On the robot's right side a mop pad is spun by this gear, and the same gear screws it up off carpets. One per robot, 300,000 a year.

Datum: the spindle's axis, z = 0 at the underside of the teeth.
- Drive: nylon pinion, module 0.8, 12 teeth, shift +0.3, 20°, 23.2 away, z 0.5 to 8.5. Ratio 46 to 12.
- Spindle: nylon, 10 across, with a 2 mm cross pin reaching radius 6.75. The pin rises from z 2.9 to 13.4 in 126° and can go 14° further down. Turning clockwise from above must drive it down.
- Upper cam half: a separate part with two fingers that lie over the pin. Its collar, bore 13.9, presses on from above between z 12 and 16.8.
- Case: journal bore 14.4; thrust ring at z −0.05; seal at z −2.7.

Torque is 0.2 N m, or 0.6 N m in a jam, at 200 rpm. The gearbox is greased.

The pin needs a closed helical slot, which no straight-pull mould can make in one piece. So this gear carries only the slot's lower side. Seen from above, the ramps are open, and the part draws straight off.

Pinion and spindle are both nylon, so acetal is right for the gear.

The hub runs from radius 5.1 to 7.1. Two opposite ramps, each 164° long, lie 1.5 below the pin's path. That leaves two posts of 16°, up to z 16.8, for the upper half to grip. When the pin reaches the slot's end, it meets the posts at the edge of the bore, and a jam loads each side with 0.6 N m / 10.2 mm = 59 N.

The 46 teeth have a shift of −0.3 to suit the pinion. They are 6.5 wide and take 0.6 N m / 18.4 mm = 33 N. A web 1.5 thick joins them to the hub. But if the ramps ran on as a helix to their ends, the cut would fall below z 0 over the lowest 9° of each, and there web and journal would touch only along a line. So the lowest 15° of each ramp are flat at z 0.5, which still leaves 0.2 under the pin at its lowest.

Below, a journal of 14.2 turns in the case and ends 0.6 above the seal. The gate is on its end face, which touches nothing.

CAD program (CadQuery, mm):

```python
"""Right mop gear."""

from math import acos, cos, degrees, pi, radians, sin, tan
import cadquery as cq

DRAFT = 0.7
COVE = 0.9
PRESSURE_ANGLE, BACKLASH = 20, 0.12
MOP_GEAR = (0.8, 46)
SHIFT = 0.3
LIFT, LIFT_TURN, PIN_LOW, SLOT_HALF = 10.5, 126, 2.9, 1.5
MOP_PRESS = 14
SLEEVE = (5.1, 7.1)
MOP_CAM = 18


def polar(radius, angle):
    """A point at an angle from +x."""
    return radius * cos(radians(angle)), radius * sin(radians(angle))


def teeth(module, count, shift=0.0):
    """The outline of an involute gear with a gap on +x."""
    pitch = module * count / 2
    base = pitch * cos(radians(PRESSURE_ANGLE))
    root, tip = pitch + module * (shift - 1.25), pitch + module * (shift + 1)
    flank = base + 0.45 * (tip - base)
    involute = lambda r: tan(acos(base / r)) - acos(base / r)
    thick = module * (pi / 2 + 2 * shift * tan(radians(PRESSURE_ANGLE))) - BACKLASH / 2
    half = lambda r: degrees(thick / (2 * pitch) + involute(pitch) - involute(max(r, base)))
    step = 360 / count
    profile = cq.Workplane("XY").moveTo(*polar(root, step / 2 - half(root)))
    for k in range(count):
        mid = (k + 0.5) * step
        profile = (
            profile.lineTo(*polar(base, mid - half(base)))
            .threePointArc(polar(flank, mid - half(flank)), polar(tip, mid - half(tip)))
            .lineTo(*polar(tip, mid + half(tip)))
            .threePointArc(polar(flank, mid + half(flank)), polar(base, mid + half(base)))
            .lineTo(*polar(root, mid + half(root)))
            .lineTo(*polar(root, mid + step - half(root)))
        )
    return profile.close()


def ramp(above, press):
    """What lies over one helical ramp of a lift cam, so far above the path of the cross pin; its ends lean for draft."""
    margin, rate, top = 12, LIFT / LIFT_TURN, 21
    inner, outer, ribs = SLEEVE[0] - 0.5, SLEEVE[1] + 0.5, []
    for k in range(13):
        turn = (press + LIFT_TURN + 2 * margin) * k / 12 - press - margin
        z = PIN_LOW + above + turn * rate
        lean = (top - z) * tan(radians(DRAFT)) * (k / 6 - 1)
        rib = cq.Wire.makePolygon(
            [cq.Vector(inner, 0, z), cq.Vector(outer, 0, z), cq.Vector(outer, lean, top), cq.Vector(inner, lean, top)],
            close=True,
        )
        ribs.append(rib.moved(cq.Location(cq.Vector(0, 0, 0), cq.Vector(0, 0, 1), turn)))
    return cq.Workplane(obj=cq.Solid.makeLoft(ribs))


def lift_gear(size, face, height, press):
    """An output gear whose hub is the lower half of the lift cam."""
    rim = size[0] * size[1] / 2 - 3
    inner, outer = SLEEVE
    top, slope = height - 1.2, tan(radians(0.5))

    # hub and journal
    hub = (
        cq.Workplane("XZ")
        .polyline([
            (inner, -2.1),
            (outer, -2.1),
            (outer, 0),
            (outer - top * slope, top),
            (inner + top * slope, top),
            (inner, 0),
        ])
        .close()
        .revolve(360, (0, 0), (0, 1))
    )

    # the ramps end flat at 0.5, so that the hub joins web and journal all round
    floor = cq.Workplane("XY").workplane(offset=-1).circle(9).extrude(1.5)
    over = ramp(-SLOT_HALF, press).cut(floor)
    hub = hub.cut(over).cut(over.rotate((0, 0, 0), (0, 0, 1), 180))

    pocket = (
        cq.Workplane("XY").workplane(offset=1.5)
        .circle(rim).extrude(face - 1.5)
        .faces("<Z").edges().fillet(COVE)
    )
    seat = cq.Workplane(obj=cq.Solid.makeCone(outer, outer - 1.5 * slope, 1.5))
    gear = teeth(*size, -SHIFT).extrude(face).cut(pocket).cut(seat)
    return hub.union(gear)


result = lift_gear(MOP_GEAR, 6.5, MOP_CAM, MOP_PRESS).mirror("XZ")
```
